Eight open tube ends under a drone need closing: four on the payload rails and four on the landing gear's mount tubes, which run fore and aft beside them. All are 12 mm outside and 10 mm inside, cut square.

The closure keeps out dirt and covers the sharp cut edge, as hands and camera cables pass close by. For repairs the tubes are drawn endwise through clamps with 12 mm bores, with their ends still closed, so nothing may stand out beyond the tube's diameter. It must not work loose with the motors' vibration, between -10 and 40 °C, and carries no other load. Fitting is by thumb, without glue. At 3,000 aircraft a year this comes to 24,000.

With no room outside the tube, the cap has to hold from within. It is a plug of EPDM rubber, 10.4 mm across in the 10 mm bore and 7 mm long, kept in by its own squeeze.

The plug is hollow with a wall of about 2 mm, so a thumb can press it in, and its tip is tapered to start it.

The head is 11.6 mm across, to cover most of the cut edge and pass through a clamp with the tube. A head of the tube's own 12 mm would leave no room for the moulding: pressed rubber of this size varies by about 0.2 mm either way, so many caps would stand out by up to 0.1 mm a side, and the flash at the shoulder adds to that. At 11.6 mm the largest head measures 11.8 mm, and its flash, trimmed to 0.1 mm, brings it to 12 mm at the most. The smallest, 11.4 mm, bares 0.3 mm of the cut edge, so the tubes' designer is asked to have the outer edge at both ends of each tube rounded to a 0.3 mm radius with abrasive paper. The head is 4 mm thick, and a 2 mm chamfer at its end leads it into the clamp's bore. The cap is pressed in a mould that parts at the shoulder under the head; a core pin forms the hollow.

The model, in OpenSCAD:

```openscad
// Rail cap.

$fn = 96;

SOFT_TIGHT = 0.4;
TUBE_WALL = 1;
RAIL_D = 12;
RAIL_CAP_D = 11.6;  // the rubber's spread of 0.2 and flash of 0.1 a side stay within the tube's diameter
RAIL_CAP_T = 4;

// A piece of revolution about z, from [radius, z] corners.
module turned_piece(profile) {
    rotate_extrude()
        polygon(profile);
}

r = RAIL_CAP_D / 2;
bore = (RAIL_D + SOFT_TIGHT) / 2 - TUBE_WALL;

turned_piece([
    [0, 1],
    [bore - 2, 1],
    [bore - 1.8, -7],
    [bore - 0.5, -7],
    [bore, -6],
    [bore, 0],
    [r, 0],
    [r, RAIL_CAP_T - 2],
    [r - 2, RAIL_CAP_T],
    [0, RAIL_CAP_T]
]);
```
